- Drives a rubber track of a robot that washes solar panels.
- Track: toothed belt HTD 8M, 80 mm wide. Its length and axle distance call for 55 teeth.
- Shaft: 17 mm across, with a 5 x 5 x 25 mm key at the wheel's middle that stands 2 mm out. The wheel is clamped between a 23.5 mm shoulder and a 23 mm washer, 82 mm apart.
- A guide disc lies on each end face, held by three M4 screws on a 119 mm circle.
- Torque: 20 N m at most, so 286 N in the belt; 55 rpm.
- Wash water and grit all round. Weight counts, as two people carry the robot.
- 600 a year.

A solid wheel 139 mm across and 82 mm wide would be heavy, and milling it hollow slow. Its section is the same all along, so I saw it from an own 6063 extrusion: a rim, six 3 mm spokes, a 29 mm hub, and three bosses at spoke ends for the M4 threads. At 600 a year the die soon pays.

The blank is 141 mm across. The 15 mm hole in the hub is bored out true to the rim, then reamed to 17.03 mm, as a reamer only follows the hole it finds. The teeth are milled. 286 N needs little tooth width, so only an 18 mm rim at each end is toothed. Between them a 131.3 mm drum lies just under the belt's teeth. That cuts the toothed length from 82 to 36 mm. Under the grooves 2.7 mm of rim remains.

The keyway is broached right through. The key presses with 20,000 / 8.5 = 2.4 kN on about 2 x 20 mm, or 59 MPa, and 3.7 mm of hub is left over it.

CAD program (build123d, mm):

```python
"""Drive wheel."""

import math
from build123d import *

Z = Vector(0, 0, 1)
EDGE = 0.5  # lead-in chamfer of turned pieces
G18, G14 = 9.728, 13.157  # ISO 228 G1/8 and G1/4
PITCH = {3: 0.5, 4: 0.7, 5: 0.8, 6: 1, 8: 1.25, 16: 1.5, G18: 0.907, G14: 1.337}
TRACK_W = 80
TRACK_PITCH = 8
WHEEL_TEETH = 55
BELT_LAND = 0.686
GROOVE_DEPTH, GROOVE_R, GROOVE_FLANK, TOOTH_TIP_R = 3.61, 2.63, 7, 0.975  # ISO 13050 H8M
PITCH_R = WHEEL_TEETH * TRACK_PITCH / (2 * math.pi)
WHEEL_W, WHEEL_R = TRACK_W + 2, PITCH_R - BELT_LAND
WHEEL_BLANK, TEETH_W, DRUM_D = 141, 18, 131.3
RIM_BORE, SPOKES, SPOKE_T, PORT_R, PORT_BOSS = 126, 6, 3, 59.5, 9.4
DRIVE_HUB = (15, 29)
WHEEL_SEAT = 17
KEY = 5
KEY_DEPTH = 3


def at(x, y, z, up=Z, across=None):
    """A place whose z points along up and whose x points along across."""
    return Plane((x, y, z), x_dir=across, z_dir=up).location


def polar(r, degrees):
    return r * math.cos(math.radians(degrees)), r * math.sin(math.radians(degrees))


def ring_of(pcd, count, start=0):
    return [polar(pcd / 2, start + k * 360 / count) for k in range(count)]


def outline(points, radii=(), plane=Plane.XY):
    """A sketch of a polygon; radii: (corner, radius)."""
    if sum(a[0] * b[1] - a[1] * b[0] for a, b in zip(points, points[1:] + points[:1])) < 0:
        points = points[::-1]
    with BuildSketch(plane) as sketch:
        Polygon(*points, align=None)
        for corner, radius in radii:
            fillet(sketch.vertices().sort_by_distance((*corner, 0))[0], radius)
    return sketch.sketch


def contour(start, steps, inside=False, edge=EDGE):
    """Radius and z along a turned skin; steps: (diameter, z at which it ends). Each outer corner is chamfered."""
    points, way = [], 1 if inside else -1
    for k, (d, end) in enumerate(steps):
        first, last = (not 0 <= n < len(steps) or way * (steps[n][0] - d) > 2 * edge for n in (k - 1, k + 1))
        points += [(d / 2 + way * edge, start), (d / 2, start + edge)] if first else [(d / 2, start)]
        points += [(d / 2, end - edge), (d / 2 + way * edge, end)] if last else [(d / 2, end)]
        start = end
    return points


def half_section(outside, inside=None):
    inside = inside or [(0, outside[0][1]), (0, outside[-1][1])]
    return outline(outside + inside[::-1], plane=Plane.XZ)


def band(bore, outside, z0, z1):
    return outline([(bore / 2, z0), (outside / 2, z0), (outside / 2, z1), (bore / 2, z1)], plane=Plane.XZ)


def hole(place, along, d, depth, **more):
    return {"at": list(place), "along": list(along), "d": d, "depth": depth, **more}


def tapped(place, along, size, depth, drilled=None):
    return hole(place, along, round(size - PITCH[size], 1), drilled or depth + 3 * PITCH[size], tap=size, tap_depth=depth, pitch=PITCH[size])


def drill(holes):
    """Drills, reams, taps and countersinks the part that is being built."""
    for h in holes:
        r, depth = h["d"] / 2, h["depth"]
        wall = [(h.get("ream", h["d"]) / 2, z) for z in (0, depth)]
        if "tap" in h:
            wall = [(h["tap"] / 2, 0), (h["tap"] / 2, h["tap_depth"]), (r, h["tap_depth"]), (r, depth)]
        if "countersink" in h:
            wall[:1] = [(h["countersink"] / 2, 0), (wall[0][0], h["countersink"] / 2 - wall[0][0])]
        section = outline([(0, 0), *wall, (0, depth + 0.6 * r)], plane=Plane.XZ)
        add(Solid.revolve(section.face(), 360, Axis.Z).moved(at(*h["at"], h["along"])), mode=Mode.SUBTRACT)


def circles(places, d):
    """Cuts round holes from the sketch that is being drawn."""
    with Locations(*places):
        Circle(d / 2, mode=Mode.SUBTRACT)


def wheel_teeth():
    """The toothed rim; a groove lies on +x."""
    apex = WHEEL_R - GROOVE_DEPTH + GROOVE_R - GROOVE_R / math.sin(math.radians(GROOVE_FLANK))
    run, half = polar(WHEEL_R + 1 - apex, GROOVE_FLANK)
    groove = outline([(apex, 0), (apex + run, -half), (apex + run, half)], [((apex, 0), GROOVE_R)])
    with BuildSketch() as teeth:
        Circle(WHEEL_R)
        with PolarLocations(0, WHEEL_TEETH):
            add(groove, mode=Mode.SUBTRACT)
        fillet([v for v in teeth.vertices() if math.hypot(v.X, v.Y) > WHEEL_R - 0.01], TOOTH_TIP_R)
    return teeth.sketch


WHEEL_PORTS = ring_of(2 * PORT_R, 3)
WHEEL_HOLES = [tapped((*p, z), way, 4, 10.5) for p in WHEEL_PORTS for z, way in ((0, Z), (WHEEL_W, -Z))]


def wheel_section(hub):
    """The extrusion that track wheels are sawn from."""
    with BuildSketch() as voids:
        Circle(RIM_BORE / 2)
        Circle(hub[1] / 2, mode=Mode.SUBTRACT)
        with PolarLocations(RIM_BORE / 4, SPOKES):
            Rectangle(RIM_BORE / 2 + 2, SPOKE_T, mode=Mode.SUBTRACT)
        circles(WHEEL_PORTS, PORT_BOSS)
        fillet(voids.vertices(), 1.5)
    with BuildSketch() as section:
        Circle(WHEEL_BLANK / 2)
        add(voids.sketch, mode=Mode.SUBTRACT)
        circles([(0, 0)], hub[0])
        circles(WHEEL_PORTS, WHEEL_HOLES[0]["d"])
    return section.sketch


KEYWAY_TO = WHEEL_SEAT / 2 + KEY - KEY_DEPTH + 0.3
DRIVE_BORE = contour(0, [(WHEEL_SEAT + 0.03, WHEEL_W)], inside=True)


def toothed_wheel(hub, bore):
    with BuildPart() as wheel:
        extrude(wheel_section(hub) & wheel_teeth(), WHEEL_W)
        revolve(band(DRUM_D, WHEEL_BLANK, TEETH_W, WHEEL_W - TEETH_W), mode=Mode.SUBTRACT)
        revolve(half_section(bore), mode=Mode.SUBTRACT)
        drill(WHEEL_HOLES)
    return wheel.part


with BuildPart() as wheel:
    add(toothed_wheel(DRIVE_HUB, DRIVE_BORE))
    Box(KEYWAY_TO, KEY, WHEEL_W, align=(Align.MIN, Align.CENTER, Align.MIN), mode=Mode.SUBTRACT)

result = wheel.part
```
